- The bobbed hair of a robot's head: an outer shell over a separate round face.
- Datum: the helmet's centre, mm; the front is −y.
- The face is a ball of 264 diameter, centred 6 lower. The seam between the two runs level under the brow at +25, leans 31° forward along the cheeks, and meets the neck's axis at −98, from where it runs level to the rear. Leave a 3 mm gap there for both shells' scatter.
- Two rubber pads on the face's top carry the helmet when it is set down.
- Rear access: a cover of 143.2 × 95.2, centred at +3, on a frame bonded inside. The frame, 162 × 114, enters through the front. Both its sides are screwed to a forked steel stay, 140 wide, which rises from the neck through the same opening and holds the helmet.
- A hair ornament is held by two 2.9 screws from inside, 24 apart, on the line 146° from the front toward the left hand and 52° up.
- Load: 100 N on the crown.
- 150 a year; wiped clean, painted.

The shape is most of a sphere, closed at the top and cut by a stepped seam, and no simple two-part tool could core it. Rotomoulding makes it hollow in one piece, at a tool cost that suits 150 a year. I choose PA6, which takes pats and knocks, with a 3.5 mm wall.

At 286 mm diameter it stands proud of the face like hair. Its edge keeps 1.5 mm from the seam's middle, half of the gap, and is rounded to 6 mm.

It is moulded closed and then routed. The front opening is round, 232 mm across, with a straight top under the brow. It passes the frame and the stay, and leaves an inward flange, which stiffens the rim and rests on the pads. The rear opening is 144 × 96, so the cover has 0.4 mm all round. Two 3.4 mm holes for the ornament are drilled, and paint comes last.

CAD program (FreeCAD, mm):

```python
"""Helmet."""

import math
import FreeCAD as App
import Part
from FreeCAD import Vector


def sin(angle):
    return math.sin(math.radians(angle))


def cos(angle):
    return math.cos(math.radians(angle))


def tan(angle):
    return math.tan(math.radians(angle))


CLEAR = {3: 3.4, 4: 4.5, 5: 5.5, 6: 6.6, 8: 9}  # clearance holes
HELMET_R = 143
HELMET_Z = 1096
HEAD_WALL = 3.5
HEAD_EDGE = 6
BROW_Z, NAPE_Z, CHEEK_ANGLE = 1121, 998, 31  # the middle of the seam; the cheek edge leans forward from the nape, on the axis
HEAD_GAP = 3  # under the helmet's overhang; it takes the scatter of both rotomouldings
HELMET_OPENING, BROW_CUT, HELMET_REACH = 116, 54, 64
HATCH_W, HATCH_H, HATCH_Z, HATCH_CORNER = 144, 96, 1099, 12
BOW_TURN = 146
BOW_RISE = 52
BOW_SCREWS = 24


def facing(origin, turn, rise):
    """A plane whose normal is turned from the front toward the left hand, and rises above level; its x stays level."""
    x = Vector(cos(turn), sin(turn), 0)
    normal = Vector(sin(turn) * cos(rise), -cos(turn) * cos(rise), sin(rise))
    return App.Placement(origin, App.Rotation(x, normal.cross(x), normal, "ZXY"))


def offset(plane, distance):
    """The plane moved along its normal."""
    return plane * App.Placement(Vector(0, 0, distance), App.Rotation())


HATCH = facing(Vector(0, 0, HATCH_Z - HELMET_Z), 180, 0)
BOW = facing(Vector(0, 0, 0), BOW_TURN, BOW_RISE)


def cheek_plane(middle_z):
    """The leaning face between helmet and face, seen from a ball's middle at that height; its origin is the point nearest to that middle."""
    return offset(facing(Vector(0, 0, 0), 180, CHEEK_ANGLE), (NAPE_Z - middle_z) * sin(CHEEK_ANGLE))


def helmet_side(middle_z, shift):
    """All that lies on the helmet's side of brow, cheek and nape, moved into it by shift."""
    brow, nape, far = BROW_Z - middle_z + shift, NAPE_Z - middle_z + shift, 2 * HELMET_R
    nape_y = shift * (1 - sin(CHEEK_ANGLE)) / cos(CHEEK_ANGLE)
    points = [(-far, brow), (nape_y - (brow - nape) * tan(CHEEK_ANGLE), brow), (nape_y, nape), (far, nape), (far, far), (-far, far)]
    outline = Part.makePolygon([Vector(-far, y, z) for y, z in points + points[:1]])
    return Part.Face(outline).extrude(Vector(2 * far, 0, 0))


def helmet_body(wall=0):
    ball = Part.makeSphere(HELMET_R - wall)
    ball.Placement = App.Placement(Vector(0, 0, 0), App.Rotation(Vector(0, 1, 0), 90) * App.Rotation(Vector(0, 0, 1), 180))
    body = ball.common(helmet_side(HELMET_Z, HEAD_GAP / 2 + wall)).removeSplitter()
    rim = [e for e in body.Edges
           if not e.Degenerated and isinstance(e.Curve, Part.Circle) and e.Curve.Radius < HELMET_R - wall - 0.1]
    return body.makeFillet(HEAD_EDGE - wall, rim)


def cheek_opening(radius):
    """Round, with a straight top under the brow."""
    corner = 12
    y = BROW_CUT - corner
    x = math.sqrt((radius - corner) ** 2 - y ** 2)
    angle = math.degrees(math.atan2(y, x))
    middle = (angle + 90) / 2
    top = Vector(x, BROW_CUT, 0)
    bend = Vector(x + corner * cos(middle), y + corner * sin(middle), 0)
    side = Vector(radius * cos(angle), radius * sin(angle), 0)
    top_left, bend_left, side_left = [Vector(-p.x, p.y, 0) for p in (top, bend, side)]
    return Part.Face(Part.Wire([
        Part.LineSegment(top_left, top).toShape(),
        Part.Arc(top, bend, side).toShape(),
        Part.Arc(side, Vector(0, -radius, 0), side_left).toShape(),
        Part.Arc(side_left, bend_left, top_left).toShape(),
    ]))


def prism(plane, width, height, corner, length):
    solid = Part.makeBox(width, height, length, Vector(-width / 2, -height / 2, 0))
    upright = [e for e in solid.Edges if e.BoundBox.ZLength > length / 2]
    return solid.makeFillet(corner, upright).transformed(plane.toMatrix())


helmet = helmet_body().cut(helmet_body(HEAD_WALL))
opening = cheek_opening(HELMET_OPENING).extrude(Vector(0, 0, HELMET_REACH + 2))
helmet = helmet.cut(opening.transformed(offset(cheek_plane(HELMET_Z), -2).toMatrix()))
helmet = helmet.cut(prism(offset(HATCH, HELMET_R - 50), HATCH_W, HATCH_H, HATCH_CORNER, 60))
for x in (-BOW_SCREWS / 2, BOW_SCREWS / 2):
    screw = Part.makeCylinder(CLEAR[3] / 2, 16, Vector(x, 0, HELMET_R - 8))
    helmet = helmet.cut(screw.transformed(BOW.toMatrix()))

result = helmet.removeSplitter()
Part.show(result)
```
